This piece joins an oil motor to the impeller of a vertical slurry pump: 2,100 rpm, 65 N m and at times 90, with some 500 N of side load on the impeller. Heights count from the top of the impeller's hub. The hub reaches 46 mm down, with a 24 mm bore and an 8 mm keyway. Going up, a 30 mm face seal takes the first 36 mm, a 30 mm lip seal stands at 61 to 68, and bearings 35 x 72 x 17 at 70 to 87 and 110 to 127. The motor's 22 mm shaft, with a 6 x 6 x 28 key, comes down from above to 94; its flange leaves no room over 127.3. Slurry surrounds everything below the face seal. Forty a year.

Motor and impeller share one axis, so the motor plugs straight into the shaft and no coupling is needed. A 22 mm socket, 36 mm deep, runs through the upper bearing's seat into the collar below it, with a keyway. The keyway ends 4 mm above the socket's floor, and in a plain 22 mm bore its slotting tool would run into solid metal there. A groove 29 mm in diameter and 4 mm wide at that floor, from 91 to 95, therefore lets the tool run out. It is turned before the keyway is cut; the collar leaves 7.5 mm of wall round it. At 90 N m the key presses on the keyway's side with 8.2 kN / (2.5 × 22 mm) = 149 MPa. I therefore turn the shaft from quenched and tempered 420, which also resists the water.

The diameters step from 24 mm in the hub to 30 mm under the seals and 35 mm in the bearings. A 44 mm collar between the bearings locates both. Below, the 24 mm end has a round-ended keyseat; at 90 N m it sees 33 MPa of shear before the seat's notch effect.

That end stops 2 mm short of the hub's lower face. A washer and a screw in its M10 thread thus clamp the hub against the 30 mm shoulder.

The model, in FreeCAD:

```python
"""Pump shaft, upright as it runs; the top of the impeller's hub is at z = 37."""

import math
import FreeCAD as App
import Part
from FreeCAD import Vector

COARSE = {3: 0.5, 5: 0.8, 6: 1, 8: 1.25, 10: 1.5, 12: 1.75, 16: 2}
RUNOUT = 2  # pitches drilled beyond a blind thread
RACE_W = 17
IMPELLER_BORE = 24
NOSE_Z = -9
BACK_Z = 37
LOWER_Z = 107
UPPER_Z = 147
SHAFT_TOP = UPPER_Z + RACE_W
SOCKET_D, SOCKET_DEPTH = 22, 36
KEYWAY_W, KEYWAY_TO, KEYWAY_L = 6.06, 13.8, 32  # 6 D10, DIN 6885
RELIEF_D = 29  # groove at the socket's floor, where the keyway's slotting tool runs out
IMPELLER_KEY_Z, IMPELLER_KEY_L = 15, 32


def turn(*profile):
    """Revolves a profile of (radius, height) about z."""
    points = [Vector(x, 0, z) for x, z in profile]
    face = Part.Face(Part.makePolygon(points + points[:1]))
    return face.revolve(Vector(0, 0, 0), Vector(0, 0, 1), 360)


def point_of(d):
    """The length of a twist drill's point."""
    return d / 2 / math.tan(math.radians(59))


def ream(d, depth, z):
    """A blind reamed hole, down from z; the drill goes 1 deeper."""
    core = d - 0.5
    return turn((0, z), (d / 2, z), (d / 2, z - depth), (core / 2, z - depth), (core / 2, z - depth - 1), (0, z - depth - 1 - point_of(core)))


def tap(d, depth, z):
    """A blind tapped hole, up from z."""
    pitch = COARSE[d]
    core, floor = d - pitch, depth + RUNOUT * pitch
    return turn((0, z), (d / 2, z), (d / 2, z + depth), (core / 2, z + depth), (core / 2, z + floor), (0, z + floor + point_of(core)))


def keyseat(width, length, depth, r, z):
    """A round-ended seat for a DIN 6885 key, on the +x side of a shaft of radius r."""
    x, w, h = r - depth, width / 2, (length - width) / 2
    a, b = Vector(x, -w, z - h), Vector(x, -w, z + h)
    c, d = Vector(x, w, z + h), Vector(x, w, z - h)
    wire = Part.Wire([
        Part.LineSegment(a, b).toShape(),
        Part.Arc(b, Vector(x, 0, z + h + w), c).toShape(),
        Part.LineSegment(c, d).toShape(),
        Part.Arc(d, Vector(x, 0, z - h - w), a).toShape(),
    ])
    return Part.Face(wire).extrude(Vector(depth + 1, 0, 0))


def make_pump_shaft():
    r, foot, journal = IMPELLER_BORE / 2 - 0.01, NOSE_Z + 2, 17.505
    part = turn((0, foot), (r - 0.5, foot), (r, foot + 0.5), (r, BACK_Z), (14.5, BACK_Z), (15, BACK_Z + 1.5), (15, LOWER_Z - 1), (journal - 0.5, LOWER_Z - 1), (journal, LOWER_Z - 0.5),
                (journal, LOWER_Z + RACE_W), (22, LOWER_Z + RACE_W), (22, UPPER_Z), (journal, UPPER_Z), (journal, SHAFT_TOP - 0.5), (journal - 0.5, SHAFT_TOP), (0, SHAFT_TOP))
    part = part.cut(ream(SOCKET_D, SOCKET_DEPTH, SHAFT_TOP))
    floor, end = SHAFT_TOP - SOCKET_DEPTH, SHAFT_TOP - KEYWAY_L
    part = part.cut(Part.makeCylinder(RELIEF_D / 2, end - floor, Vector(0, 0, floor)))
    part = part.cut(Part.makeBox(KEYWAY_TO, KEYWAY_W, KEYWAY_L, Vector(0, -KEYWAY_W / 2, end)))
    part = part.cut(tap(10, 19, foot))
    part = part.cut(keyseat(8, IMPELLER_KEY_L, 4, IMPELLER_BORE / 2, IMPELLER_KEY_Z))
    return part.removeSplitter()


result = make_pump_shaft()
Part.show(result)
```
